A front wheel of a 1 kg toy car turns freely on this part, which also keeps the wheel on and is seen in the middle of the rim. Measured from the end of the plastic stub axle, the stub has a blind 2.95 mm bore that runs 9.35 mm inward, and outward the wheel's hub, 9.8 mm long with a bore of 3.2 to 3.4 mm, needs 10.15 mm before anything stops it; outside the hub there is room 10 mm across and 5 mm deep. The worst load is a landing on one wheel, 100 N at 4 mm from the stub's end, and 200,000 are wanted each year.

Both the axle and the stop for the wheel can be one headed pin. A 3 mm shank gives the wheel a running fit and is 0.05 mm over the stub's bore, so it presses in. At the stub's end the landing gives 100 x 4 = 400 N mm, and on a 3 mm round that is 400 / 2.65 = 151 MPa. Steel carries it; a plastic pin would not.

The shank is 19.5 mm long: 9.35 in the stub and 10.15 for the wheel. Pressed to the floor of the bore, the pin sets the wheel's end play by its own length, and nobody has to judge it.

The head is 7.5 mm across, which covers the wheel's bore by 2 mm all round and stays inside that room. It is 1.3 mm high with a bevelled edge. A short taper at the tip starts the pin in the bore. A straight shank with a low head is quickly cold headed from wire, and nickel plating keeps it bright.

The part in CadQuery (millimetres):

```python
"""Hub pin, drawn about Z, which points outward: the underside of the head is at z = 0, and the stub's end at z = -10.15."""

import cadquery as cq

HUB_PIN_L = 19.5

HUB_PIN = [(0, -HUB_PIN_L), (1.2, -HUB_PIN_L), (1.5, 0.5 - HUB_PIN_L), (1.5, 0), (3.75, 0), (3.75, 0.6), (3.3, 1.1), (0, 1.3)]

# The profile (r, z) revolved about Z.
result = cq.Workplane("XZ").polyline(HUB_PIN).close().revolve(360, (0, 0), (0, 1))
```
